Beside a gantry's base module, one part must carry the fixed end of a cable chain and all of the robot's panel sockets. Measure from the base's rear end, its outer side face and the table.
- Base: a side slot for M5 nuts, 13 mm above the table, along its full length.
- Chain: 76 mm wide, centred 49.5 mm out. Its end has two M5 holes 292 mm ahead of the rear end, 30 and 69 mm out. It rolls forward from there.
- Nine M16 sockets facing away from the base, with 20 mm flanges and nuts 22 mm over corners.
- A hood over the wiring, with M5 holes 100 mm out, 243 mm ahead of the rear end and 53 mm behind it.
- A belt housing just behind the rear end, standing 2.5 mm proud of the side face.
- Three earth connections that need bare metal.
- 150 a year.

One folded sheet can be floor, fixing flange and socket panel together, so I laser-cut and bend it from 2 mm 5052-H32. It stays uncoated, because the three earth studs must touch bare metal.

The floor is 615 mm long. Ahead of the sockets it is 90 mm wide, just over the chain. Along the sockets it widens to 122.5 mm and turns up 42 mm as the panel. Nine 16.3 mm holes at 27 mm pitch leave 5 mm between the corners of neighbouring nuts.

The inner edge turns up 24 mm against the base and has three holes for screws into the side slot. That flange stops 7 mm ahead of the base's rear end, and from there the floor is set back 6 mm, which clears the belt housing by 3.5 mm. Self-clinching M5 studs hold chain end and hood, so nobody has to reach under the tray. Corners are rounded at 3 mm and the long cut edges broken.

The part in CadQuery (millimetres):

```python
"""X tray. Carries the fixed end of the X chain; its outer flange is the socket panel.

The origin is on the table at the base's side face, 552 mm ahead of the base's rear end; y runs to the rear, and -x points away from the base.
"""

import cadquery as cq

CLEARANCE = {5: 5.5}  # ISO 273, medium
BRUSHED = 0.3  # broken edge of long covers and trays
THICK = 2
BEND = 2 * THICK  # outer radius
LENGTH, PANEL_FROM, FLANGE_TO, NOTCH = 615, 299, 545, -6
SCREWS, SLOT_Z = (40, 230, 480), 13
SOCKET_HOLE, SOCKET_Z = 16.3, 20.5
SOCKETS = [345 + 27 * k for k in range(9)]
CHAIN_STUDS = [(-69, 260), (-30, 260)]
HOOD_STUDS = [(-100, 309), (-100, 605)]
EARTH_STUDS = [(-42.5, 570), (-23.7, 382), (-17.5, 404)]
NARROW = -90  # its edge ahead of the socket panel
BLUNT = 3
PANEL_X, PANEL_TOP, FLANGE_TOP = -122.5, 42, 24

# middles of the short edges across the sheet
CORNERS = [
    (-THICK / 2, 0, FLANGE_TOP),
    (-THICK / 2, FLANGE_TO, FLANGE_TOP),
    (NOTCH, LENGTH, THICK / 2),
    (PANEL_X + THICK / 2, LENGTH, PANEL_TOP),
    (PANEL_X + THICK / 2, PANEL_FROM, PANEL_TOP),
    (NARROW, 0, THICK / 2),
]


def on_outline(edge):
    """Both sides of the folded sheet's cut outline, without the lines where the bends begin."""
    c = edge.Center()
    bend_line = abs(c.z - BEND) < 0.01 or min(abs(c.x - PANEL_X - BEND), abs(c.x + BEND)) < 0.01
    along_y = edge.geomType() == "LINE" and abs(edge.tangentAt(0.5).y) > 0.99
    return edge.Length() > THICK + 0.005 and not (along_y and bend_line)


tray = (
    cq.Workplane("XZ")
    .moveTo(PANEL_X, PANEL_TOP)
    .lineTo(PANEL_X, BEND)
    .tangentArcPoint((PANEL_X + BEND, 0), relative=False)
    .lineTo(-BEND, 0)
    .tangentArcPoint((0, BEND), relative=False)
    .lineTo(0, FLANGE_TOP)
    .lineTo(-THICK, FLANGE_TOP)
    .lineTo(-THICK, BEND)
    .tangentArcPoint((-BEND, THICK), relative=False)
    .lineTo(PANEL_X + BEND, THICK)
    .tangentArcPoint((PANEL_X + THICK, BEND), relative=False)
    .lineTo(PANEL_X + THICK, PANEL_TOP)
    .close()
    .extrude(-LENGTH)
)
tray = tray.cut(
    cq.Workplane("XY")
    .box(NARROW - PANEL_X, PANEL_FROM, PANEL_TOP, centered=False)
    .translate((PANEL_X, 0, 0))
)
tray = tray.cut(
    cq.Workplane("XY")
    .box(-NOTCH, LENGTH - FLANGE_TO, FLANGE_TOP, centered=False)
    .translate((NOTCH, FLANGE_TO, 0))
)  # room for the belt cover

corners = [tray.edges(cq.selectors.NearestToPointSelector(p)).val() for p in CORNERS]
tray = tray.newObject(corners).fillet(BLUNT)
tray = tray.edges().filter(on_outline).chamfer(BRUSHED)

base_holes = (
    cq.Workplane("YZ", origin=(-THICK, 0, 0))
    .pushPoints([(y, SLOT_Z) for y in SCREWS])
    .circle(CLEARANCE[5] / 2)
    .extrude(THICK)
)
studs = (
    cq.Workplane("XY")
    .pushPoints(CHAIN_STUDS + HOOD_STUDS + EARTH_STUDS)
    .circle(5 / 2)
    .extrude(THICK)
)
sockets = (
    cq.Workplane("YZ", origin=(PANEL_X, 0, 0))
    .pushPoints([(y, SOCKET_Z) for y in SOCKETS])
    .circle(SOCKET_HOLE / 2)
    .extrude(THICK)
)

result = tray.cut(base_holes).cut(studs).cut(sockets)
```
